Design the insert that holds a small rotor's two bearings in the pod of a quadcopter arm. It is seen from above. Datum: rotor axis, pod's underside z 0.

In the pod, four ribs 1 mm wide, at 45° to the arm and from radius 6.6 outward, end at z 8.4. The cap above has a 15.1 mm bore up to a shoulder at z 11.4, then a 13.6 mm mouth up to z 13.9. The bushes are 3.0 mm outside and 2 mm long, with flanges 3.8 x 0.4 mm. They lie between the shaft's head at z 14.75 and a gear's hub at z 8.35, with 0.1 mm of end float. The gear, 12.4 mm across, turns below z 8.35. The motor's end is 7.7 mm from the axis.

Lift is 0.5 N, the tooth force 0.9 N, the speed 9,500 rpm. Four per craft: 800,000 a year.

End float fixes the sleeve: 14.75 - 8.35 mm, less two flanges and 0.1 mm, leaves 5.5 mm, from z 8.8 to 14.3. Its bore is 2.96 mm, so the bushes press in by 0.04 mm, and 5 mm outside leaves a 1 mm wall.

I choose moulded acetal, since it is tough enough for a press fit in a thin wall and keeps its size in damp air.

A 1 mm deck joins the sleeve to a skirt of 14.9 mm, which reaches down round the gear and stays clear of the motor. Four notches in the skirt drop over the pod's ribs, so the carrier is seated, centred and kept from turning at once. Its shoulder at z 11.4 meets the cap and passes the lift on. The 13.4 mm rim stands 0.7 mm above the cap as a visible ring. The deck has four windows.

CAD program (build123d, mm):

```python
"""Bearing carrier."""

import math
from build123d import *

ADD = Mode.ADD
CUT = Mode.SUBTRACT
FAIR = "fair"  # marks a point of an outline that lies on a smooth curve
RIB = 1.0
DRAFT = math.tan(math.radians(1))
GAP = 0.1
CAP_BORE = 7.55
CAP_MOUTH = 6.8
CAP_Z = (11.4, 12, 13.9)
BUSH_D = 3.0
SLEEVE_D, SLEEVE_Z = 5.0, (8.8, 14.3)
CARRIER_Z, CARRIER_SEAT_Z, CARRIER_DECK_Z = (7.4, 14.6), 8.4, (12.2, 13.2)
SEAT_ANGLES = (45, 135, 225, 315)


def polar(r, angle):
    return r * math.cos(math.radians(angle)), r * math.sin(math.radians(angle))


def flip(points, side=-1):
    return [(side * p[0], *p[1:]) for p in points]


def box(x0, x1, y0, y1, r=0):
    return [(x, y, r) for x, y in ((x0, y0), (x1, y0), (x1, y1), (x0, y1))]


def contour(points, inset=0.0):
    """The edges of a closed outline, in order. A point is a corner (x, y), a rounded corner (x, y, r) or lies on a curve (x, y, FAIR). inset: one size, or one a point."""
    count, spots = len(points), [Vector(*p[:2]) for p in points]
    marks = [p[2] if len(p) > 2 else 0 for p in points]
    insets = inset if isinstance(inset, list) else [inset] * count
    turn = math.copysign(1, sum(spots[k - 1].cross(spots[k]).Z for k in range(count)))
    corners = []
    for k, spot in enumerate(spots):
        before, after = (spot - spots[k - 1]).normalized(), (spots[(k + 1) % count] - spot).normalized()
        inward = Vector(0, 0, turn).cross(before + after)
        spot += insets[k] * (inward.normalized() if marks[k] == FAIR else inward / (1 + before.dot(after)))
        if marks[k] in (0, FAIR):
            corners.append([spot])
            continue
        half = math.acos(before.dot(after)) / 2
        r = max(marks[k] - insets[k] * math.copysign(1, turn * before.cross(after).Z), 0.2)
        corners.append([spot - before * r * math.tan(half), spot + (after - before).normalized() * r * (1 / math.cos(half) - 1), spot + after * r * math.tan(half)])
    first = next(k for k in range(count) if marks[k] != FAIR)
    edges, run = [], [corners[first][-1]]
    for k in [(first + step) % count for step in range(1, count + 1)]:
        run.append(corners[k][0])
        if marks[k] != FAIR:
            edges.append(Edge.make_spline(run) if len(run) > 2 else Edge.make_line(*run))
            if len(corners[k]) == 3:
                edges.append(Edge.make_three_point_arc(*corners[k]))
            run = [corners[k][-1]]
    return edges


def outline(points, inset=0.0):
    """The outline as a sketch."""
    return Face(Wire(contour(points, inset)))


def flank(lower, upper):
    """The face between two matching edges: a true plane or cone where it is one."""
    a, b, c, d = lower @ 0, lower @ 1, upper @ 1, upper @ 0
    if lower.geom_type == GeomType.LINE and (b - a).normalized().cross((c - d).normalized()).length < 1e-9:
        return Face(Wire.make_polygon([a, b, c, d]))
    if lower.geom_type == GeomType.CIRCLE and (upper.arc_center - lower.arc_center).cross(lower.normal()).length < 1e-7:
        axis = (a - lower.arc_center).cross(lower % 0)
        return Face.revolve(Edge.make_line(a, d), math.degrees(lower.length / lower.radius), Axis(lower.arc_center, axis))
    return Face.make_surface_from_curves(lower, upper)


def ruled(points, *levels):
    rings = [[Pos(0, 0, z) * edge for edge in contour(points, inset)] for z, inset in levels]
    flanks = [flank(*edges) for rows in zip(rings, rings[1:]) for edges in zip(*rows)]
    return Solid(Shell([Face(Wire(rings[0])), *flanks, Face(Wire(rings[-1]))]))


def pad(points, root, tip, mode=ADD, draft=DRAFT, inset=0.0, on=Plane.XY, both=False):
    """A rib, wall or pocket that has the outline's size at its tip and grows toward its root by the draft."""
    shapes = (points, flip(points)) if both else (points,)
    if draft:
        add([on.location * ruled(shape, (root, inset - draft * abs(tip - root)), (tip, inset)) for shape in shapes], mode=mode)
    else:
        extrude([on.offset(root) * outline(shape, inset) for shape in shapes], amount=tip - root, dir=on.z_dir, mode=mode)


def turned(profile, mode=ADD, at=(0, 0)):
    """A profile (r, z) revolved about an upright axis."""
    revolve(Pos(*at) * (Plane.XZ * outline(profile)), Axis((*at, 0), (0, 0, 1)), mode=mode)


(low, high), (deck, deck_top), (sleeve_low, sleeve_high) = CARRIER_Z, CARRIER_DECK_Z, SLEEVE_Z
skirt, rim, bore = CAP_BORE - GAP, CAP_MOUTH - GAP, BUSH_D / 2 - 0.02
with BuildPart() as part:
    turned([(bore + 0.2, sleeve_low), (SLEEVE_D / 2 - 0.06, sleeve_low), (SLEEVE_D / 2, deck), (rim - 1.1, deck), (rim - 1.05, CAP_Z[0] - 0.9), (skirt - 1, CAP_Z[0] - 1), (skirt - 0.95, low), (skirt, low),
            (skirt - 0.06, CAP_Z[0]), (rim, CAP_Z[0]), (rim - 0.05, high - 0.3), (rim - 0.35, high), (rim - 0.95, high), (rim - 1.2, deck_top), (SLEEVE_D / 2 + 0.3, deck_top), (SLEEVE_D / 2, sleeve_high),
            (bore + 0.2, sleeve_high), (bore, sleeve_high - 0.2), (bore, sleeve_low + 0.2)])
    for angle in SEAT_ANGLES:
        pad(box(skirt - 1.5, skirt + 1, -RIB / 2 - 0.05, RIB / 2 + 0.05), low, CARRIER_SEAT_Z, CUT, 0.1, on=Plane.XY.rotated((0, 0, angle)))
        pad([(*polar(3.1, -26), 0.3), (*polar(5.4, -31), 0.5), (5.6, 0, 3), (*polar(5.4, 31), 0.5), (*polar(3.1, 26), 0.3)], deck - 0.01, deck_top + 0.2, CUT, 0, on=Plane.XY.rotated((0, 0, angle + 45)))

result = part.part
```
